This is the main case of a valve actuator, between a front gear block and a rear hood. Datum: output axis, front joint face; depths run rearward, in mm. 2,000 a year.

- Bearings from the front: 24 x 6 at (0, 0) and (38.75, 0), 0.9 kN each; needle cup 10 x 9 at (10.76, 17.49), allowing 0.03 offset.
- Flanged bearings 9 x 4 from behind, flange seats 8.5 deep, at (-9.89, 18.93) and (-19.34, 1.88).
- Gear block: M6 at (-35, ±32.5) and (64, ±32); 8 mm hollow dowels round the first and last. A 2 mm O-ring in the block's own groove seals on the joint face.
- Bearing plate, 40.5 deep: 4 mm pins at (29, ±32.5); M4 at (-30.5, ±32) and (67, ±30.5).
- Hood ring, 63 deep: 146 x 84, x from -70 to 76; M4 at (-40, ±32.5) and (67, ±21). Its groove, 2.65 wide and deep, holds a 2 mm cord.
- Three M16 x 1.5 glands facing forward, beyond x = -41.
- Hose-proof.

The brief asks for many bosses, posts and seats in one sealed shell, and 2,000 a year pay for a die. So it is cast in A380, with walls of about 3 to 4 mm and draft on every side.

All five bearing bores and the gear block's dowel seats are machined from the joint face in one set-up. Three shafts have their rear bearings in the plate, so its pin holes, bored from behind, must hold a position tolerance of 0.02 mm to the two 24 mm bores to keep the shafts parallel. So must the needle bore, whose bearing allows only 0.03 mm of offset. Bosses leave 3.5 mm of metal round each bearing, but only 2.9 mm stands between the bores at (0, 0) and (-19.34, 1.88). At 0.9 kN a 24 x 6 seat sees only 6 MPa.

A ledge and posts at 40.5 mm carry the bearing plate. Cored wells hollow the posts from the front, so that less metal cools late and turns porous. Behind the wells the plate's posts stay solid for 13 to 14.5 mm, and up to about 13 mm thick in the corners. Pores can form there, where the M4 threads and pins go, so the first castings must be cut open at these posts and checked.

Toward negative x the case widens into a shelf 5 mm thick, which takes the three glands 25.5 mm apart. A tongue 2.1 wide and 1.2 high runs round the rim and squeezes the cord by 0.55 mm.

CAD program (build123d, mm):

```python
"""Housing. z runs forward along the output axis; the joint face lies at z = -38.5, and the rim at z = -101.5."""

import math
from collections import namedtuple
from build123d import *

RIM_X0, RIM_X1, CROWN, BOW_R, RIM_R = -70, 76, 42, 900, 3.5
BAND_X, BAND_W, BAND_ROOT_R, BAND_EDGE_R = 38.5, 11, 2.5, 0.7
LEAD_IN, EDGE_BREAK = 0.5, 0.3
JOINT_Z = -38.5
SHELF_Z = -85.5
COLLAR_Z = -91.5
RIM_Z = -101.5
FLOOR_Z = -42.5
BOSS_Z = -47
POST_Z = -79
WIRING_Z = -90.5
RIM_WALL = 4
RING_WALL = 5
SEAL_PATH_R = 3.5
TONGUE_W = 2.1
TONGUE_H = 1.2
TRACK_DRAFT = 1
CASE_X0, CASE_INSET, CASE_R = -40.5, 2, 2.5
SEAT_LEDGE = 1.5
CASE_DRAFT, SHELF_EDGE_R, SHELF_ROOT_R = 0.75, 1.5, 2.5
CORE_DRAFT, CORE_R, FLOOR_R, LUG_R, BOSS_WALL, BOSS_DRAFT = 1.3, 2.5, 1, 4.25, 3.5, 3
ENTRY_X = -55
ENTRY_STEP = 25.5
ENTRY_D = 16
FLUTE_X = -40


def both_sides(*points):
    return [(x, side * y) for x, y in points for side in (1, -1)]


def polar(centre, distance, angle):
    return centre[0] + distance * math.cos(math.radians(angle)), centre[1] + distance * math.sin(math.radians(angle))


THREADS = {1.6: (0.35, 1.8), 3: (0.5, 3.4), 4: (0.7, 4.5), 6: (1, 6.6), 8: (1.25, 9)}
DRILL_POINT, TAP_RUN_OUT, REAM_STOCK, REAM_RUN_OUT = 140, 2, 0.2, 0.6
ENTRIES = [(ENTRY_X, k * ENTRY_STEP) for k in (1, 0, -1)]
BLOCK_SCREWS = both_sides((-35, 32.5), (64, 32))
END_LUG_X = 67
HOOD_SCREWS = both_sides((FLUTE_X, 32.5), (END_LUG_X, 21))
PLATE_SCREWS = both_sides((-30.5, 32), (END_LUG_X, 30.5))
BLOCK_TAP, HOOD_TAP, PLATE_TAP = 20, 10, 9.5
WELL_D, WELL_DRAFT, POST_WELL = 6, 1.5, 26  # cored wells that hollow the posts from the front
CORNER_WELL_D, CORNER_WELLS, END_WELL_D, END_WELL = 4.8, (27.5, 26), 7.2, 37
Dowel = namedtuple("Dowel", "bore d length depth places")
BLOCK_DOWEL, PLATE_DOWEL = Dowel(6.5, 8, 10, 5.5, BLOCK_SCREWS[::3]), Dowel(0, 4, 14, 7, both_sides((29, 32.5)))
REAR_BALL = (12, 24, 6)  # 6901: 1.46 kN against 0.9
NEEDLE = (6, 10, 9)
NEEDLE_LEDGE = 1
Flanged = namedtuple("Flanged", "bore outside width flange flange_t")
LARGE_BALL = Flanged(6, 15, 5, 17, 1.2)  # F696: 0.52 kN against 0.3
SMALL_BALL = Flanged(4, 9, 4, 10.3, 1)  # F684: 0.22 kN against 0.15
BEARING_FIT = 0.01
PRESS = 0.02
NEEDLE_SEAT = NEEDLE[1] - PRESS  # bored to R6
REAR_SEAT, LARGE_SEAT, SMALL_SEAT = (ball[1] - BEARING_FIT for ball in (REAR_BALL, LARGE_BALL, SMALL_BALL))  # M7
NEEDLE_Z = JOINT_Z - NEEDLE[2]
Stage = namedtuple("Stage", "module wheel pinion heading face width")
STAGES = [Stage(1.25, 49, 13, 0, -15.5, 14),
          Stage(1, 54, 12, 148, -51, 8),
          Stage(0.6, 57, 12, 176, -60, 6),
          Stage(0.5, 64, 14, 241, -67, 4),
          Stage(0.5, 64, 14, 277, -72, 4)]
AXES = [(0, 0)]
for _stage in STAGES:
    AXES.append(polar(AXES[-1], _stage.module * (_stage.wheel + _stage.pinion) / 2, _stage.heading))
PLATE_LEDGE = 1
FLAT = (Align.CENTER, Align.CENTER, Align.MIN)
HUNG = (Align.CENTER, Align.CENTER, Align.MAX)


def lean(height, angle):
    return height * math.tan(math.radians(angle))


def level(z, sketch):
    return Pos(0, 0, z) * sketch


def drafted(sketch, foot, top, angle):
    """A sketch raised from foot to top, its sides leaning in."""
    with BuildPart() as body:
        extrude(level(foot, sketch), top - foot)
        draft(body.faces().filter_by(Plane.XY, reverse=True), Plane.XY.offset(foot), angle)
    return body.part


def bowed(inset, x0=None, x1=None, corner=0):
    """The rim's outline, set in all round; x0 and x1 cut it shorter."""
    x0, x1 = RIM_X0 + inset if x0 is None else x0, RIM_X1 - inset if x1 is None else x1
    middle = (RIM_X0 + RIM_X1) / 2
    bow = [(x, CROWN - BOW_R + math.sqrt((BOW_R - inset) ** 2 - (x - middle) ** 2)) for x in (x1, middle, x0)]
    under = [(x, -y) for x, y in reversed(bow)]
    with BuildSketch() as outline:
        with BuildLine():
            ThreePointArc(bow)
            Line(bow[-1], under[0])
            ThreePointArc(under)
            Line(under[-1], bow[0])
        make_face()
        if corner:
            fillet(outline.vertices(), corner)
    return outline.sketch


def sharp(builder):
    """The corners of a sketch at which the edges are not tangent."""
    def ways(vertex):
        return [edge % end for edge in builder.edges() for end in (0, 1) if (edge @ end - Vector(vertex)).length < 1e-4]
    return [vertex for vertex in builder.vertices() if Vector.cross(*ways(vertex)).length > 0.01]


def lugs(on_side=(), in_corner=(), reach=0, radius=None, on_end=(), size=30):
    """Lands that reach round screws and run out to the long side, into the corner, or to the end at +x."""
    out = size / 2 - reach
    with BuildSketch() as lands:
        for x, y in on_side:
            with Locations((x, y + math.copysign(out, y))):
                SlotOverall(size, 2 * reach, rotation=90)
        for x, y in in_corner:
            with Locations((x + math.copysign(out, x), y + math.copysign(out, y))):
                RectangleRounded(size, size, radius or reach)
        for x, y in on_end:
            with Locations((x + out, y)):
                SlotOverall(size, 2 * reach)
    return lands.sketch


def hood_lugs(reach):
    return lugs(on_side=HOOD_SCREWS[:2], on_end=HOOD_SCREWS[2:], reach=reach)


def less(outline, cuts, radius):
    """An outline less some lands, with every corner rounded."""
    with BuildSketch() as room:
        add(outline)
        for cut in cuts:
            add(cut, mode=Mode.SUBTRACT)
        fillet(sharp(room), radius)
    return room.sketch


def gear_case(inset):
    """The rim's outline, set in, without the shelf of the cable entries."""
    return bowed(inset, CASE_X0 - CASE_INSET + inset)


def housing_room(z):
    """The housing's inside from level z on: it narrows at the shelf, and again at the ledge and posts of the bearing plate."""
    step = lean(z - RIM_Z, CORE_DRAFT)
    if z < POST_Z:
        wall, lands = (bowed if z < WIRING_Z else gear_case)(RIM_WALL + step), hood_lugs(LUG_R + step)
    else:
        wall, lands = gear_case(RIM_WALL + PLATE_LEDGE + step), lugs(PLATE_DOWEL.places, PLATE_SCREWS[:2] + HOOD_SCREWS[2:] + BLOCK_SCREWS[2:], LUG_R + step)
    return less(wall, [lands], CORE_R - step)


def seal_path(grow=0):
    return bowed(RING_WALL / 2 - grow, corner=max(SEAL_PATH_R + grow, 0))


def rim_track(width, height):
    """A tapered strip along the rim seal's path: a tongue, or a groove."""
    outer, inner = (seal_path(way * width / 2) for way in (1, -1))
    with BuildPart() as track:
        add(drafted(outer, 0, height, TRACK_DRAFT))
        add(drafted(inner, 0, height, -TRACK_DRAFT), mode=Mode.SUBTRACT)
    return track.part


def collar_and_band(foot, collar, end):
    """Seen on a long side: the collar, and the band that rises from it."""
    with BuildSketch(Plane.XZ) as side:
        with Locations((0, foot)):
            Rectangle(4 * RIM_X1, collar - foot, align=(Align.CENTER, Align.MIN))
        with Locations((BAND_X, foot)):
            Trapezoid(BAND_W, end - foot, 90 - CASE_DRAFT, align=(Align.CENTER, Align.MIN))
        fillet([v for v in side.vertices() if abs(v.Y - collar) < 0.01 and abs(v.X - BAND_X) < BAND_W], BAND_ROOT_R)
    return side.sketch


def half_section(points):
    with BuildSketch(Plane.XZ) as section:
        Polygon(*points, align=None)
    return section.sketch


def drilled_depth(d, depth, run_out=TAP_RUN_OUT):
    """How deep the full diameter of the tap drill goes under a thread."""
    return depth + run_out * THREADS[d][0]


def tapped(d, depth, run_out=TAP_RUN_OUT, point=DRILL_POINT, lead=EDGE_BREAK):
    """A tapped hole, the drilled hole under it and the drill's point."""
    drill, drilled = d - THREADS[d][0], drilled_depth(d, depth, run_out)
    section = half_section([(0, 0), (0, -drilled - lean(drill / 2, 90 - point / 2)), (drill / 2, -drilled), (drill / 2, -depth),
                            (d / 2, -depth), (d / 2, -EDGE_BREAK), (d / 2 + lead, 0)])
    with BuildPart() as hole:
        revolve(section, Axis.Z)
    return hole.part


def dowel_seat(dowel, play=0):
    radius = (dowel.d + play) / 2
    with BuildPart() as seat:
        revolve(half_section([(0, 0), (0, -dowel.depth), (radius, -dowel.depth), (radius, -EDGE_BREAK), (radius + EDGE_BREAK, 0)]), Axis.Z)
        Cylinder((dowel.d - REAM_STOCK) / 2, dowel.depth + REAM_RUN_OUT, align=HUNG)
    return seat.part


def well(depth, d=WELL_D):
    with BuildPart() as hole:
        Cone(d / 2 - lean(depth, WELL_DRAFT), d / 2, depth, align=HUNG)
    return hole.part


def on(z, points):
    return [(x, y, z) for x, y in points]


def edges_at(builder, z):
    return [edge for edge in builder.edges() if all(abs((edge @ t).Z - z) < 1e-3 for t in (0, 0.5, 1))]


def circles(builder, z, *diameters):
    return [edge for edge in edges_at(builder, z) if edge.geom_type == GeomType.CIRCLE and any(abs(2 * edge.radius - d) < 1e-3 for d in diameters)]


def band_edges(builder, collar, end):
    """The outer edge that runs round the collar and up both sides of the band."""
    sides = [face for face in builder.faces() if abs(face.normal_at().Y) < 1e-6 and collar - 0.01 < face.center().Z < end]
    return [edge for face in sides for edge in face.edges() if abs((edge @ 0.5).Y) > 1 or abs((edge @ 0.5).X - BAND_X) > BAND_W]


def housing_casting(stock=0):
    """The housing without its holes; stock lies on the joint face, the rim and its tongue."""
    front, step = JOINT_Z + stock, lean(JOINT_Z - COLLAR_Z, CASE_DRAFT)
    with BuildPart() as collar:
        add(drafted(bowed(0, corner=RIM_R), RIM_Z, front, CASE_DRAFT))
        extrude(collar_and_band(RIM_Z - 1, COLLAR_Z, 0), 2 * CROWN, both=True, mode=Mode.INTERSECT)
        fillet(band_edges(collar, COLLAR_Z, JOINT_Z - 1), BAND_EDGE_R)
    with BuildPart() as core:
        for foot, top in ((RIM_Z, WIRING_Z), (WIRING_Z, POST_Z), (POST_Z, FLOOR_Z)):
            add(drafted(housing_room(foot), foot, top, CORE_DRAFT))
        fillet(edges_at(core, FLOOR_Z), FLOOR_R)
    with BuildPart() as casting:
        add(drafted(bowed(CASE_INSET - step, corner=CASE_R + step), COLLAR_Z, front, CASE_DRAFT))
        # The shelf of the cable entries
        root = CASE_X0 - lean(JOINT_Z - SHELF_Z, CASE_DRAFT)
        with BuildSketch(Plane.XZ) as shelf:
            Polygon((2 * RIM_X0, SHELF_Z), (root, SHELF_Z), (root + lean(-SHELF_Z, CASE_DRAFT), 0), (2 * RIM_X0, 0), align=None)
            fillet(shelf.vertices().sort_by_distance((root, SHELF_Z))[0], SHELF_ROOT_R)
        extrude(amount=2 * CROWN, both=True, mode=Mode.SUBTRACT)
        rim = [edge for edge in casting.edges() if SHELF_Z - 0.01 < (edge @ 0.5).Z < front - 1 and (edge @ 0.5).X < CASE_X0]
        fillet([edge for edge in rim if abs((edge @ 0.5).Y) > 1 or (edge @ 0.5).X < ENTRY_X], SHELF_EDGE_R)
        add(collar.part)
        add(core.part, mode=Mode.SUBTRACT)
        if stock:
            extrude(casting.faces().sort_by(Axis.Z)[0], stock)
        with Locations((0, 0, RIM_Z - stock)):
            add(rim_track(TONGUE_W + stock, TONGUE_H), rotation=(180, 0, 0))
        # Bosses of the bearings
        bosses = [(REAR_BALL[1], BOSS_Z)] * 2 + [(NEEDLE[1], NEEDLE_Z - NEEDLE_LEDGE)] + [(SMALL_BALL.outside, BOSS_Z)] * 2
        for (x, y), (seat, z) in zip(AXES, bosses):
            with Locations((x, y, z)):
                top, high = seat / 2 + BOSS_WALL, FLOOR_Z - z + 1
                Cone(top, top + lean(high, BOSS_DRAFT), high, align=FLAT)
        roots = [edge for edge in edges_at(casting, FLOOR_Z) if min(math.dist(at, tuple(edge @ 0.5)[:2]) for at in AXES[:5]) < REAR_BALL[1] / 2 + BOSS_WALL + 1]
        fillet(roots, FLOOR_R)
        for places, depth, d in ((PLATE_DOWEL.places, POST_WELL, WELL_D), (HOOD_SCREWS[2:], END_WELL, END_WELL_D),
                                 (BLOCK_SCREWS[:2], CORNER_WELLS[0], CORNER_WELL_D), (BLOCK_SCREWS[2:], CORNER_WELLS[1], CORNER_WELL_D)):
            with Locations(on(front, places)):
                add(well(depth + stock, d), mode=Mode.SUBTRACT)
    return casting.part


with BuildPart() as housing:
    add(housing_casting())
    with Locations(on(JOINT_Z, AXES[:2])):
        CounterBoreHole(REAR_BALL[1] / 2 - SEAT_LEDGE, REAR_SEAT / 2, REAR_BALL[2], JOINT_Z - BOSS_Z)
    with Locations((*AXES[2], JOINT_Z)):
        CounterBoreHole(NEEDLE[1] / 2 - NEEDLE_LEDGE, NEEDLE_SEAT / 2, NEEDLE[2], NEEDLE[2] + NEEDLE_LEDGE)
    with Locations(on(JOINT_Z, AXES[3:5])):
        Hole(SMALL_SEAT / 2, JOINT_Z - BOSS_Z)
    chamfer(circles(housing, JOINT_Z, REAR_SEAT, NEEDLE_SEAT), LEAD_IN)
    chamfer(circles(housing, BOSS_Z, SMALL_SEAT), EDGE_BREAK)
    with Locations(on(SHELF_Z, ENTRIES)):
        Cylinder(ENTRY_D / 2, SHELF_Z - WIRING_Z, align=HUNG, mode=Mode.SUBTRACT)
    with Locations(on(JOINT_Z, BLOCK_SCREWS)):
        add(tapped(6, BLOCK_TAP), mode=Mode.SUBTRACT)
        add(dowel_seat(BLOCK_DOWEL, -PRESS), mode=Mode.SUBTRACT)
    for hole, places in ((dowel_seat(PLATE_DOWEL, -PRESS), on(POST_Z, PLATE_DOWEL.places)), (tapped(4, PLATE_TAP), on(POST_Z, PLATE_SCREWS)),
                         (tapped(4, HOOD_TAP), on(RIM_Z, HOOD_SCREWS))):
        with Locations(places):
            add(hole, rotation=(180, 0, 0), mode=Mode.SUBTRACT)

result = housing.part
```
